- The face to which a robot's tools bolt, carried only by a force sensor. Any other stiff contact would falsify its reading.
- Datum: the tool face, z inward, 0° at the tool's pin.
- Tool side: ISO 9409-1-50-4-M6, so Ø63 h8 boss, Ø31.5 H7 recess, four M6 on Ø50 at 45°, and a Ø6 H7 pin hole at 0°. Tools are changed often.
- Sensor: Ø56, its face at z = 16. Four M4 on Ø44 from 22.5°; two Ø4 pins on Ø44 at 90° and 270°.
- Surrounding body: bore Ø64 from z = 6.5 inward to z = 27. The gap must keep out splashes.
- Load: 12.5 kg, and up to 107 Nm about the axis.
- 4,000 a year.

Everything here is round or drilled along the axis, so it is turned from 6061-T6 and drilled. The body of the disc is 16 mm thick, 10 mm behind the recess.

M6 threads cut straight into aluminium would wear with tool changes, so the four holes are M8 × 1 and take steel inserts.

The disc stays 0.5 mm clear of the body all round. A groove of Ø60.8 holds a 2 mm O-ring, squeezed by a fifth: it seals the gap yet is soft beside the sensor. Behind the insert holes the groove leaves 1.4 mm of wall.

On the back a rim 2 mm high forms a Ø56.1 recess, loose enough that the pins locate the sensor. Four M4 at 4 kN hold 53 Nm by friction. The pins share the other 54 Nm, 1.2 kN each, which is 77 MPa in their 4 mm deep holes.

The model, in FreeCAD:

```python
"""Tool flange."""

import math
import FreeCAD as App
import Part
from FreeCAD import Vector

LEAD_IN = 0.5
EDGE = 0.3
SLIP = 0.02  # pilots, on the radius
PITCH = {3: 0.5, 4: 0.7, 5: 0.8, 6: 1, 8: 1.25, 10: 1.5}
GAP = 0.5
ISO_PITCH_R = 25
ISO_BOSS_R = 31.5
ISO_RECESS_R = 15.75
ISO_PIN = 6
ISO_RECESS = 6
TOOL_PLATE = 16
SENSOR = 13
SENSOR_R = 28
SENSOR_PITCH_R = 22
SENSOR_PIN = 4
SENSOR_PIN_LENGTH = 8
SENSOR_ROOM = 0.05
SENSOR_RECESS_R = SENSOR_R + SENSOR_ROOM
INSERT = 8
INSERT_PITCH = 1
O_RING_Z = 11


def section(profile):
    """Half section about Z through (r, z); a third number chamfers that corner."""
    corners = []
    for k, p in enumerate(profile):
        here = Vector(p[0], 0, p[1])
        if len(p) == 3:
            for q in (profile[k - 1], profile[(k + 1) % len(profile)]):
                corners.append(here + (Vector(q[0], 0, q[1]) - here).normalize() * p[2])
        else:
            corners.append(here)
    return Part.Face(Part.makePolygon(corners + corners[:1]))


def around(count, first=0):
    return [first + k * 360 / count for k in range(count)]


def polar(r, angle, z=0):
    return Vector(r * math.cos(math.radians(angle)), r * math.sin(math.radians(angle)), z)


def axial(r, angles, z, way, d, depth, kind, pitch=0):
    return [(polar(r, a, z), Vector(0, 0, way), d, depth, kind, pitch) for a in angles]


def drill(part, holes):
    """Cuts the holes in the part."""
    for at, along, d, depth, kind, fine in holes:
        part = part.cut(Part.makeCylinder(d / 2, depth, at, along))
        if kind == "tap":
            pitch = fine or PITCH[d]
            part = part.cut(Part.makeCylinder((d - pitch) / 2, depth + 2 * pitch, at, along))
        if kind == "ream":
            part = part.cut(Part.makeCylinder(d / 2 - 0.1, depth + 0.6, at, along))
    return part


def sensor_dowel_holes(way):
    """Up into the body's web (1), or down into the tool flange (-1)."""
    return axial(SENSOR_PITCH_R, around(2, 45 - 45 * way), TOOL_PLATE + SENSOR * (way > 0), way, SENSOR_PIN, SENSOR_PIN_LENGTH / 2, "ream")


def tool_plate_profile():
    r, groove_r = ISO_BOSS_R - SLIP, ISO_BOSS_R + GAP - 1.6
    return [(0, ISO_RECESS), (ISO_RECESS_R, ISO_RECESS), (ISO_RECESS_R, 0, LEAD_IN), (r, 0, LEAD_IN), (r, O_RING_Z - 1.4), (groove_r, O_RING_Z - 1.4),
            (groove_r, O_RING_Z + 1.4), (r, O_RING_Z + 1.4), (r, TOOL_PLATE + 2, LEAD_IN),
            (SENSOR_RECESS_R, TOOL_PLATE + 2, EDGE), (SENSOR_RECESS_R, TOOL_PLATE), (0, TOOL_PLATE)]


def insert_taps():
    return axial(ISO_PITCH_R, around(4, 45), 0, 1, INSERT, TOOL_PLATE - 4.5, "tap", INSERT_PITCH)


def tool_plate_holes():
    return [*insert_taps(), *axial(ISO_PITCH_R, [0], 0, 1, ISO_PIN, 7, "ream"),
            *axial(SENSOR_PITCH_R, around(4, 22.5), TOOL_PLATE, -1, 4, 8.5, "tap"), *sensor_dowel_holes(-1)]


profile = tool_plate_profile()
holes = tool_plate_holes()

piece = section(profile).revolve(Vector(0, 0, 0), Vector(0, 0, 1), 360)
piece = drill(piece, holes)

result = piece.removeSplitter()
Part.show(result)
```
